In a lamp's lower arm this member ties the elbow to the base, so that the elbow never tips, and hides the 3 mm cord on its way up. It turns on two M4 bolts 480 mm apart. Between the elbow's plates, less their washers, there is 10 mm for it. Measured from the base pivot, the cord enters on one side at 14 mm through a soft grommet with a 5 mm neck. It leaves on the opposite side at the elbow, through a moulded guide 5.8 mm wide that is pushed in from the end and reaches 17 mm back from the pivot. The cord is threaded before the bolts go in. The pull reaches 600 N. Indoor use; 20,000 a year.

A tie that also hides a cord is a tube, and 10 mm square stock with a 1 mm wall fills the gap between the washers exactly. It is S355 steel, sawn to 490 mm, drilled in one jig and powder-coated.

The bore is 8 mm. A 4 mm bolt across it leaves 2 mm on each side, so the cord can't pass the pivots and has to use the walls. At the base that is a 5 mm hole in one wall. At the elbow it is a 6 mm notch in the opposite wall, open at the tube's end: the cord is pushed straight through, then drops sideways into the notch as the guide slides in.

The weakest section is at the elbow pivot, where the bolt hole and the notch leave about 20 mm². At 600 N that is 30 MPa. The 5 mm of tube beyond each pivot is enough for the bolts' pull.

The model, in CadQuery:

```python
"""Rear tube."""

import cadquery as cq

TUBE, TUBE_WALL, TUBE_CORNER, TUBE_END = 10, 1, 1.5, 5  # stock section
PIVOT_HOLE = 4.2
LOWER_LONG = 480
GROMMET_HOLE = 5
GROMMET_AT = 14
NOTCH = 6
NOTCH_TO = 17.5


def rounded_bar(size, corner, length):
    return (
        cq.Workplane("YZ", origin=(-TUBE_END, 0, 0))
        .rect(size, size)
        .extrude(length)
        .edges("|X")
        .fillet(corner)
    )


long = LOWER_LONG

tube = rounded_bar(TUBE, TUBE_CORNER, long + 2 * TUBE_END).cut(
    rounded_bar(TUBE - 2 * TUBE_WALL, TUBE_CORNER - TUBE_WALL, long + 2 * TUBE_END)
)

pivot_holes = (
    cq.Workplane("XY")
    .pushPoints([(0, 0), (long, 0)])
    .circle(PIVOT_HOLE / 2)
    .extrude(TUBE, both=True)
)

# through the wall toward -y only
grommet_hole = (
    cq.Workplane("XZ")
    .center(GROMMET_AT, 0)
    .circle(GROMMET_HOLE / 2)
    .extrude(TUBE)
)

# the wall toward +y is open for the cord at the end of this pivot
notch = (
    cq.Workplane("XZ", origin=(long, TUBE / 2, 0))
    .slot2D(2 * NOTCH_TO + NOTCH, NOTCH)
    .extrude(2 * TUBE_WALL)
)

result = tube.cut(pivot_holes).cut(grommet_hole).cut(notch)
```
